A servo raises and lowers a drone's leg through this shaft. Measure along it from the servo horn's face, z = 0.

The horn is 19.6 mm across, with two M3 threads 14 mm apart. Plates with 8 mm bores support the shaft at z = 16 to 20 and 52 to 56. Two crank arms, 6 mm thick with 8 mm bores, are centred at z = 26.7 and 45.3 and point the same way. A third arm, from 56.5 to 62.5, stands square to them. All three must turn with the shaft. They are already in place or go on from the far end, so the shaft slides in from the servo's side.

The servo gives up to 3 N m and must carry no side load. In a hard landing the cranks stand in line with their link, and each pushes on the shaft with 1,225 N. Dust is normal. 10,000 a year.

The shaft has to slide through two plates and two cranks, so it is one plain diameter, 7.95 mm, from the flange to its end at 62.5 mm. It is turned from 420 stainless steel.

The landing load acts 8.7 mm inside each plate's middle: 1,225 N x 8.7 mm = 10.7 N m, or about 215 MPa in this diameter. The steel yields above 300 even when soft.

The arms are held by 3 mm cross pins. The holes for the two cranks run square to their throw. In a landing they therefore lie near the neutral axis and weaken the shaft little. The third hole is turned by 90 degrees, to suit its arm.

At the servo's end a flange, 22 mm across and 4 mm thick, is screwed to the horn. Its rim reaches 1.5 mm over the horn with a 19.63 mm recess and so centres it. The plates take the side load.

CAD program (CadQuery, mm):

```python
"""Crank shaft. Runs in both cheeks, so that the servo bears torque only. Its flange lies on the horn at z = 0, centred by a rim"""

import cadquery as cq

CLEAR = {3: 3.4, 4: 4.5}
LEAD_IN = 0.5
PIVOT_PLAY = 0.03
CHEEK_GAP = 32
CHEEK_T = 4
CHEEK_Y = CHEEK_GAP / 2 + CHEEK_T
LINK_T = 12
LINK_PLAY = 0.3
CROSS_PIN_D = 3
CRANK_T = 6
CRANK_Y = LINK_T / 2 + LINK_PLAY + CRANK_T / 2
CRANK_SHAFT_D, CRANK_SHAFT_PLAY, COUPLING_D, COUPLING_T, HORN_H, HORN_SCREW_R, SERVO_POST_L = 8, 0.05, 22, 4, 14, 7, 30
SERVO_Y = CHEEK_Y + SERVO_POST_L
HORN_Y = SERVO_Y - HORN_H
HORN_D, COUPLING_RIM_H = 19.6, 1.5
SPRING_CRANK_Y = CHEEK_Y + 0.5
CRANK_SHAFT_L = HORN_Y + SPRING_CRANK_Y + CRANK_T

HORN_HOLES = [(0, -HORN_SCREW_R), (0, HORN_SCREW_R)]


def holes(plane, points, d, depth, both=False):
    """Cutters for plain holes that start at a plane and run along its normal, or both ways."""
    return cq.Workplane(plane).pushPoints(points).circle(d / 2).extrude(depth, both=both)


def crank_shaft_profile():
    r = (CRANK_SHAFT_D - CRANK_SHAFT_PLAY) / 2
    return [(r - LEAD_IN, CRANK_SHAFT_L), (r, CRANK_SHAFT_L - LEAD_IN), (r, COUPLING_T), (COUPLING_D / 2, COUPLING_T),
            (COUPLING_D / 2, -COUPLING_RIM_H)]


recess = (HORN_D + PIVOT_PLAY) / 2
result = (
    cq.Workplane("XZ")
    .polyline([(0, 0), (0, CRANK_SHAFT_L), *crank_shaft_profile(), (recess, -COUPLING_RIM_H), (recess, 0)])
    .close()
    .revolve(360, (0, 0, 0), (0, 1, 0))
    .cut(holes("XY", HORN_HOLES, CLEAR[3], COUPLING_T))
    .cut(holes("XZ", [(0, HORN_Y - CRANK_Y), (0, HORN_Y + CRANK_Y)], CROSS_PIN_D, CRANK_SHAFT_D / 2, both=True))
    .cut(holes("YZ", [(0, CRANK_SHAFT_L - CRANK_T / 2)], CROSS_PIN_D, CRANK_SHAFT_D / 2, both=True))
)
```
